This panel closes the nose of a low tow vehicle and carries its controls. Datum: the panel's front plane, the centreline and the top of the nose floor. Positions are across, up, in mm.

- It stands on the floor plate, between side walls whose inner faces are at ±178.65. Above the lowest 38 mm, the walls begin 30 behind the front plane.
- The lid's underside is 120.7 up. A bought channel seal with 2 mm walls, made for 2 mm sheet, goes between.
- 22 mm fittings: stop button −124, 72; beacon −136, 29. The beacon's head is 31 mm wide, and its nut 26 mm across flats.
- 16 mm fittings: −82, 85; −58, 27; 126, 53; 112, 87; 100, 50; 100, 25.
- Scanner: M4 screws at ±28, heights 40 and 84.
- A 3 mm cable at 138, 31.
- The stop button gets struck by hand.
- Rounded corners; indoor use; 200 a year.

A single sheet bent to a U gives the flat front and both rounded corners without a seam. It is S235, 2.28 mm thick, which suits the channel seal, and is laser cut with all its holes before forming.

The corners have a 30 mm outside radius and are rolled. The beacon's hole limits them: its edge is 147.2 mm from the centreline, and the flat ends at 148.7 mm. A radius over about 31 mm would run into the hole. The beacon's head already overlaps the bend by 2.9 mm, and its nut's corners by 2.4 mm, but the sheet curves by no more than 0.14 mm there, which tightening takes up.

The sides reach 36 mm back, so they lap the walls by 6 mm, and the weld goes there. The panel is 119.1 mm high. That leaves 1.6 mm under the lid for the seal's 2 mm wall, which is squeezed by 0.4 mm.

Holes are 22.3 and 16.2 mm for the fittings, 4.5 mm for the scanner's screws and 6.5 mm for the cable's grommet.

CAD program (CadQuery, mm):

```python
"""Front panel.

x runs rearward, with the front plane at x = 90; y is across, minus on the vehicle's left; the floor's top is at z = 45."""

import cadquery as cq

COVER = 2.28
PLATE = 6.35
CLEAR = {3: 3.4, 4: 4.5, 5: 5.5, 6: 6.6, 8: 9}


def four(x, y, dx, dy):
    return [(x + i * dx / 2, y + j * dy / 2) for i in (-1, 1) for j in (-1, 1)]


HALF = 185
INNER = HALF - PLATE
FLOOR_Z = 45
PANEL_X, PANEL_R, PANEL_END = 90, 30, 126
LID_Z = 168
LID_UNDER = LID_Z - COVER
TRIM_WALL = 2
TRIM_SQUEEZE = 0.4
PANEL_TOP = LID_UNDER - TRIM_WALL + TRIM_SQUEEZE
SCANNER_Z = 111
SCANNER_SCREWS = four(0, SCANNER_Z - 4, 56, 44)
STOP_AT, BEACON_AT, SELECTOR_AT, SOUNDER_AT = (-124, 117), (-136, 74), (-82, 130), (-58, 72)
KEY_AT, RESET_AT, GREEN_AT = (126, 98), (112, 132), [(100, 95), (100, 70)]
SMALL_FITTINGS = [SELECTOR_AT, SOUNDER_AT, KEY_AT, RESET_AT, *GREEN_AT]
PANEL_LEAD, PANEL_EYELET = (138, 76), 6.5


def rounded_block(x, half_width, radius):
    """A block from x back to the panel's ends, with its two upright front edges rounded."""
    return (
        cq.Workplane("XY", origin=(x, 0, FLOOR_Z))
        .box(PANEL_END - x, 2 * half_width, PANEL_TOP - FLOOR_Z, centered=(False, True, False))
        .edges("|Z and <X")
        .fillet(radius)
    )


panel = rounded_block(PANEL_X, INNER, PANEL_R).cut(
    rounded_block(PANEL_X + COVER, INNER - COVER, PANEL_R - COVER)
)
for places, diameter in (([STOP_AT, BEACON_AT], 22.3), (SMALL_FITTINGS, 16.2), (SCANNER_SCREWS, CLEAR[4]), ([PANEL_LEAD], PANEL_EYELET)):
    panel = panel.cut(
        cq.Workplane("YZ", origin=(PANEL_X, 0, 0))
        .pushPoints(places)
        .circle(diameter / 2)
        .extrude(COVER)
    )

result = panel
```
